- Job: pass a lock nut's clamping force to a ball bearing's inner ring, at either end of a ball screw in a test machine.
- Datum: the bearing's outer face. The inner ring is 28.6 mm across, with a rubber seal 0.3 mm behind the face around it.
- Shaft: 20 mm journal, reaching at least 19.9 mm beyond the datum. Its M20 x 1 thread stops 2 to 3 mm short of the bearing.
- Lock nut: 32 mm across, 11 mm thick, fully on the thread.
- Load: screw thrust up to 4.2 kN, plus the nut's tightening. It turns with the shaft at 500 rpm.
- Indoors, lightly greased.
- 20 a year.

The nut is wider than the inner ring, so tightened directly it would turn within 0.3 mm of the seal and could rub it. It would also run out of thread before it clamped. A ring between them cures both.

The outside is 28 mm, just inside the 28.6 mm ring, so it never touches the seal. A length of 5 mm covers the unthreaded 2 to 3 mm and leaves at least 14.9 mm of journal for the 11 mm nut. The bore is 20.1 mm, to slide over the journal.

The section is π/4 x (28² − 20.1²) = 298 mm², so 4.2 kN gives 14 MPa, which is little for C45. What counts is that the ends are parallel, since a tilted face would bend the shaft and load the bearing unevenly. It is therefore turned and bored from bar, then ground parallel. Blackening is enough protection indoors.

The model, in CadQuery:

```python
"""Bearing spacer."""

import cadquery as cq

JOURNAL_D = 20
SPACER_FROM = -905
BEARING_FROM = -900
SPACER_D = 28
SPACER_T = BEARING_FROM - SPACER_FROM
FIT_PLAY = 0.05

result = (
    cq.Workplane("XY")
    .circle(SPACER_D / 2)
    .circle(JOURNAL_D / 2 + FIT_PLAY)
    .extrude(SPACER_T)
)
```
